- Lies under two hard-case battery packs in a vehicle's sheet-metal tub, and keeps them from drumming and chafing on the floor.
- Packs: 155 x 48 mm underneath, 590 g each, side by side along the tub.
- The tub is 97 mm wide inside. Its floor runs up into the walls with 4 mm radii.
- The packs' undersides are to lie 2 mm above the floor. Springy blocks hold the packs down from above.
- Jolts of 4 g; cold and some meltwater.
- The packs are changed often, and the pad must stay behind.
- 50 a year.

Soft closed-cell polyethylene foam sheet, 2 mm thick, fills the given gap and needs no shaping beyond its outline. It soaks up no meltwater, as an open-cell foam would, and stays springy in the cold. One piece serves both packs, so there is a single part to stick down with double-sided tape. It then stays put when the packs come out.

It measures 145 x 80 mm. The floor is flat for 89 mm between its radii, so the pad keeps 4.5 mm away from each bend and lies flat. It ends 5 mm short of the packs at both ends, where a pack going in would catch its edge. The 6 mm corners resist peeling.

At 4 g the packs press with 46 N on 11,600 mm², or 0.004 MPa. A soft open-cell foam would give by a third or more under that; the closed-cell sheet needs about 0.04 MPa to give by a quarter. The outline is cut by laser, without a die.

The model, in build123d:

```python
"""Pack pad."""

from functools import cache
from math import radians, sin, tan
from build123d import *

X, Y, Z = Vector(1, 0, 0), Vector(0, 1, 0), Vector(0, 0, 1)
PACK = (155, 48, 44)
PAD_T = 2


def at(place, *point):
    return (place * Pos(*point)).position


def way(place, direction):
    return at(place, *direction) - place.position


def outline(points, r=0):
    """A polygon whose corners are rounded by r, or by their own third number."""
    ends = []
    for a, p, b in zip(points[-1:] + points[:-1], points, points[1:] + points[:1]):
        radius, corner = p[2] if len(p) > 2 else r, Vector(*p[:2])
        back, on = (Vector(*a[:2]) - corner).normalized(), (Vector(*b[:2]) - corner).normalized()
        half = radians(back.get_angle(on)) / 2
        crown = corner + (back + on).normalized() * (radius / sin(half) - radius) if radius else None
        ends.append((corner + back * (radius / tan(half)), crown, corner + on * (radius / tan(half))))
    edges = []
    for (start, crown, end), following in zip(ends, ends[1:] + ends[:1]):
        if crown is not None:
            edges.append(Edge.make_three_point_arc(start, crown, end))
        if (following[0] - end).length > 1e-6:
            edges.append(Edge.make_line(end, following[0]))
    return Face(Wire(edges))


def rect(u0, u1, v0, v1, r=0):
    return outline([(u0, v0), (u1, v0), (u1, v1), (u0, v1)], r)


def slab(axis, shapes, start, end, mode=Mode.ADD, frame=Location()):
    """Extrudes outlines along x (drawn in y, z), y (drawn in x, z) or z (drawn in x, y)."""
    along, across, normal = dict(x=(X, Y, X), y=(Y, X, -Y), z=(Z, X, Z))[axis]
    with BuildSketch(Plane(at(frame, *(along * min(start, end))), x_dir=way(frame, across), z_dir=way(frame, normal))) as sketch:
        add(shapes)
    extrude(sketch.sketch, amount=abs(end - start), dir=way(frame, along), mode=mode)


@cache
def make_pack_pad():
    with BuildPart() as part:
        slab("z", rect(5, PACK[0] - 5, -40, 40, 6), 0, PAD_T)
    return part.part


result = make_pack_pad()
```
